The front cover of a pocket knife is what people see and hold. It should feel like metal and carry a decorative plaque, 41.7 × 11.7 mm with round ends and 1.42 mm at its highest, protected from wear.

Datum: the centre of the handle's lower end, on the liner's face; y up. The liner is 91 mm long. It spans x = -10.3 to 10.3 up to y = 51, and above y = 55 its back edge steps in to about x = -4.6, to free some folded tools. The cover must follow it.

Brass collars, 4.2 mm across and 0.76 mm high, stand at (3, 7.5), (3, 82.5) and (-5.9, 37), each with a pin end up to 1.16 mm high. A fourth pin end, 3.2 mm across and 0.4 mm high, is at (-7.7, 44.5). No fastener may show. Thickness: at most 4.8 mm. Keys, sweat and rain. 50,000 a year.

A metal shell with pockets behind and a recess in front, at this volume, is a die casting. Zinc casts thin walls well, and satin nickel over copper protects it.

The shell is 3.6 mm thick with a 4 mm rounding. The rounding runs out below the rim, so the outer sides have draft. The recess, the bosses, the sockets, the small pocket and the step in the core would otherwise have straight walls that drag in the die, so they have 1° of draft. Their widths below are at the rim, and the recess's at its floor. It is cored from behind to a 1.2 mm wall, thicker beside the plaque.

Two bosses of 6.5 mm stand over the collars at y = 7.5 and 82.5. Their sockets are 1.3 mm deep to clear the pin ends, and 4.4 mm across, measured after plating, to slip over the collars. A press fit 0.08 mm tight would be 1.9% of their width, and cast zinc yields below 0.5%, so pressing the cover on would overstrain the bosses and could crack them or their plating. The sockets only locate the cover; epoxy on the rim and in the sockets holds it, clamped until it sets, and no fastener shows. The third collar sits free in the cored space, and the small pin end has its own 3.5 mm pocket.

The plaque's recess is 42 × 12 mm and 1.5 mm deep, so the highest relief stays just below the surface. A floor 0.8 mm thick closes it behind.

CAD program (FreeCAD, mm):

```python
"""Front scale."""

import math

import FreeCAD as App
import Part
from FreeCAD import Vector

lower_pin = (3, 7.5)
upper_pin = (3, 82.5)
back_pin = (-7.7, 44.5)
head_d = 4.2
back_head_d = 3.2
back_head_h = 0.7
length, end_r, corner_r = 91, 9, 4.5
top_end = [(4, length, 7), (-4.4, length, corner_r)]
handle = [(9.2, 0, end_r), (10.3, length / 2, 200), (9.5, 83, 14), *top_end, (-4.8, 54.2, 1.5),
          (-10.3, 51.2, corner_r), (-10.35, 31.6, 200), (-9.2, 0, end_r)]
scale_t, dome_r = 3.6, 4
scale_wall, head_play, boss_d = 1.2, 0.3, 6.5
socket_play, socket_depth = 0.2, 1.3  # the plated sockets are this much wider than the collars, and this deep
draft_slope = 0.0175  # for the walls that the rounding doesn't slope
recess_l, recess_w, recess_y, recess_depth = 42, 12, 27, 1.5


def outline(corners):
    """A wire with straight sides and rounded corners."""
    points = [Vector(x, y, 0) for x, y, _ in corners]
    arcs = []
    for i, (_, _, r) in enumerate(corners):
        corner = points[i]
        back = (points[i - 1] - corner).normalize()
        ahead = (points[(i + 1) % len(points)] - corner).normalize()
        half_angle = back.getAngle(ahead) / 2
        reach = r / math.tan(half_angle)
        middle = corner + (back + ahead).normalize() * (r / math.sin(half_angle) - r)
        arcs.append((corner + back * reach, middle, corner + ahead * reach))
    edges = []
    for i, arc in enumerate(arcs):
        edges.append(Part.LineSegment(arcs[i - 1][2], arc[0]).toShape())
        edges.append(Part.Arc(*arc).toShape())
    return Part.Wire(edges)


def dome(inset):
    """The outside of a scale, or the room within its wall. The rounding runs out below the rim, which gives the draft."""
    profile = Part.Face(outline(handle))
    if inset:
        profile = profile.makeOffset2D(-inset)
    above_rim = Part.makeBox(4 * length, 4 * length, 2 * scale_t, Vector(-2 * length, -2 * length, 0))
    block = profile.translated(Vector(0, 0, -1)).extrude(Vector(0, 0, scale_t - inset + 1))
    top_edges = [edge for edge in block.Edges if edge.BoundBox.ZMin > 0]
    return block.makeFillet(dome_r - inset, top_edges).common(above_rim)


def drafted_pin(pin, d, h, slope):
    """A round boss or socket that stands on the back plane and widens upward by the slope."""
    return Part.makeCone(d / 2, d / 2 + h * slope, h, Vector(*pin, 0))


def scale_shell():
    """Cored from behind, with sockets over the ends of the pivot pins, and a floor for the inlay's recess."""
    pins = [lower_pin, upper_pin]
    floor_l = 2 * (recess_y + recess_l / 2 + scale_wall)
    floor_top_l = floor_l + 2 * scale_t * draft_slope
    floor_side = Part.makePolygon([
        Vector(-length / 2, -floor_l / 2, socket_depth),
        Vector(-length / 2, floor_l / 2, socket_depth),
        Vector(-length / 2, floor_top_l / 2, socket_depth + scale_t),
        Vector(-length / 2, -floor_top_l / 2, socket_depth + scale_t),
        Vector(-length / 2, -floor_l / 2, socket_depth),
    ])
    floor = Part.Face(floor_side).extrude(Vector(length, 0, 0))
    bosses = [drafted_pin(pin, boss_d, scale_t, draft_slope) for pin in pins]
    sockets = [drafted_pin(pin, head_d + socket_play, socket_depth, -draft_slope) for pin in pins]
    back_socket = drafted_pin(back_pin, back_head_d + head_play, back_head_h + 0.1, -draft_slope)
    room = dome(scale_wall).cut(floor).cut(bosses).fuse([*sockets, back_socket]).removeSplitter()
    return dome(0).cut(room)


def slot(l, w, z):
    """The recess's outline at a height, with round ends."""
    r = w / 2
    low, high = recess_y - l / 2, recess_y + l / 2
    return Part.Wire([
        Part.LineSegment(Vector(r, low + r, z), Vector(r, high - r, z)).toShape(),
        Part.Arc(Vector(r, high - r, z), Vector(0, high, z), Vector(-r, high - r, z)).toShape(),
        Part.LineSegment(Vector(-r, high - r, z), Vector(-r, low + r, z)).toShape(),
        Part.Arc(Vector(-r, low + r, z), Vector(0, low, z), Vector(r, low + r, z)).toShape(),
    ])


recess_cut = 2 * recess_depth
flare = 2 * recess_cut * draft_slope  # the recess widens toward the front
recess_z = scale_t - recess_depth
recess = Part.makeLoft(
    [slot(recess_l, recess_w, recess_z), slot(recess_l + flare, recess_w + flare, recess_z + recess_cut)],
    True,
    True,
)

result = scale_shell().cut(recess).removeSplitter()
Part.show(result)
```
